- Side rail of an equipment cart's telescoping bed. It carries the load and guides a sliding tube.
- Datum: the rail's rear end; lengths run forward.
- The slide is a 20 mm square tube that enters from the front. The front frame closes against the rail's end at 610 mm.
- An 8 mm snap button in the slide's left side, at mid-height, must catch at 105 mm and every 102.5 mm up to 515.
- An M8 screw comes up from below at 588 mm, through a tapped boss welded under the rail, and presses on the slide.
- An 8 mm pivot bolt passes crosswise at 28 mm, at mid-height.
- Cross members, legs and a lock bracket are welded underneath.
- Worst bending in the vertical plane: 137 N·m near the rear end, from a handle on the pivot bolt, and 134 N·m at 455 mm.
- Used indoors and out, and kept in a van.
- 20,000 a year.

A stock square tube does both jobs, as beam and as guide. I take 25 x 2 mm: its 21 mm bore leaves the slide 1 mm of play, which also makes room for paint. The inner seam has to be scarfed, or the slide would catch on it.

The section modulus is about 1,230 mm³, so 137 N·m gives 111 MPa. S355 carries that easily and welds well.

The five catches are 10 mm holes for the 8 mm button, so it finds them while moving. They go through the left wall only, at mid-height, where bending stress is lowest. The clamp screw passes a 9 mm hole in the floor. The pivot holes are tighter, 8.15 mm through both walls, because slack there shows up at the end of whatever swings on the bolt.

The rail is sawn to 610 mm and drilled in a jig, then powder coated after welding with the pivot holes plugged.

The part in OpenSCAD (millimetres):

```openscad
// Outer rail.

$fn = 96;

SIZE = 25;
WALL = 2;
R = 3;
RAIL_L = 610;
SLEEVE_L = 45;
INNER_L = 610;
STROKE = 410;
BED_STEPS = 4;
FRAME_L = RAIL_L + SLEEVE_L;
INNER_X = FRAME_L - INNER_L;
REAR_X = 28;
PIVOT_HOLE = 8.15;
BUTTON_X = 60;
CATCH_HOLE = 10;
KNOB_X = 588;
CLAMP_HOLE = 9;

module rounded_square(size, r) {
    offset(r = r) square(size - 2 * r, center = true);
}

// Square tube along +x
module rail() {
    rotate([90, 0, 90])
        linear_extrude(RAIL_L)
            difference() {
                rounded_square(SIZE, R);
                rounded_square(SIZE - 2 * WALL, R - WALL);
            }
}

// Holes in its left side (+y), in its floor and across both sides
module left() {
    for (k = [0 : BED_STEPS])
        translate([INNER_X + BUTTON_X + k * STROKE / BED_STEPS, 0, 0])
            rotate([-90, 0, 0])
                cylinder(d = CATCH_HOLE, h = SIZE);
}

module under() {
    translate([KNOB_X, 0, -SIZE])
        cylinder(d = CLAMP_HOLE, h = SIZE);
}

module across() {
    translate([REAR_X, 0, 0])
        rotate([90, 0, 0])
            cylinder(d = PIVOT_HOLE, h = 2 * SIZE, center = true);
}

difference() {
    rail();
    left();
    under();
    across();
}
```
